At each end of a lift arm's two tubular links, a 25 mm pin runs in two needle bearings, and this piece joins pin and link. The links are 63.5 and 50.8 mm wide, with 4.8 mm walls, and the piece is welded through them. Measured from the link's middle, the bearings' inner rings, 30 mm outside, begin 39.4 mm out on each side, and screws clamp them against the piece. The lugs that hold the bearings begin at 39.9 mm. A thrust washer, 32 × 54 × 1.5 mm, has to run between piece and lug on each side with 0.4 mm of play. Each bearing bears up to 11 kN. Four go into an arm, 240 a year, and the pins at a link's two ends must be parallel.

One turned piece can do three jobs: hold the pin, space the inner rings and locate the washers. Working inward from the lug, 39.9 less 0.4 of play and 1.5 of washer puts the thrust face 38 mm out, so the body is 76 mm long. A spigot of 31.9 mm carries each washer and ends at 39.4 mm, where it meets the ring.

The body is 42 mm in diameter. That leaves 8.5 mm of wall round the pin, and a face 4.5 mm wide behind the washer. It stands 6.25 mm proud of the wider link, room for a 4 mm fillet that stays behind the thrust face. The same piece fits the narrower link too.

I turn it from S355 tube with stock left on faces and bore. After welding, the ends are faced and a link's two bores are bored in one setting, which makes the pins parallel. A reamer then only brings them to size: alone it would follow the tilt that welding leaves.

CAD program (build123d, mm):

```python
"""Link boss. Its spigots carry the thrust washers, and space the bearings' inner rings."""

from build123d import *

BREAK = 0.5
RUNNING_PLAY = 0.05
BOSS_D, BOSS_L = 42, 76  # it stands 6.25 proud of the wider link: room for a 4 mm fillet, and a land behind the thrust face
PIN_D = 25
RACE_W = 18
PIVOT_W = 17
THRUST_BORE = 32
THRUST_T = 1.5
SIDE_PLAY = 0.4
LUG_IN = BOSS_L / 2 + THRUST_T + SIDE_PLAY
RACE_Z = LUG_IN - (RACE_W - PIVOT_W) / 2


def half_section(*corners):
    """The half section of a turned piece: corners (diameter, z), with a chamfer as third size."""
    with BuildSketch(Plane.XZ) as section:
        Polygon(*[(d / 2, z) for d, z, *_ in corners], align=None)
        for d, z, *size in corners:
            if size:
                chamfer(section.vertices().sort_by_distance((d / 2, z, 0))[0], size[0])
    return section.sketch


spigot, end = THRUST_BORE - 2 * RUNNING_PLAY, BOSS_L / 2
half = [(BOSS_D, end, BREAK), (spigot, end), (spigot, RACE_Z, 0.3), (PIN_D, RACE_Z, BREAK)]
with BuildPart() as part:
    revolve(half_section(*half, *[(d, -z, *edge) for d, z, *edge in half[::-1]]), Axis.Z)

result = part.part
```
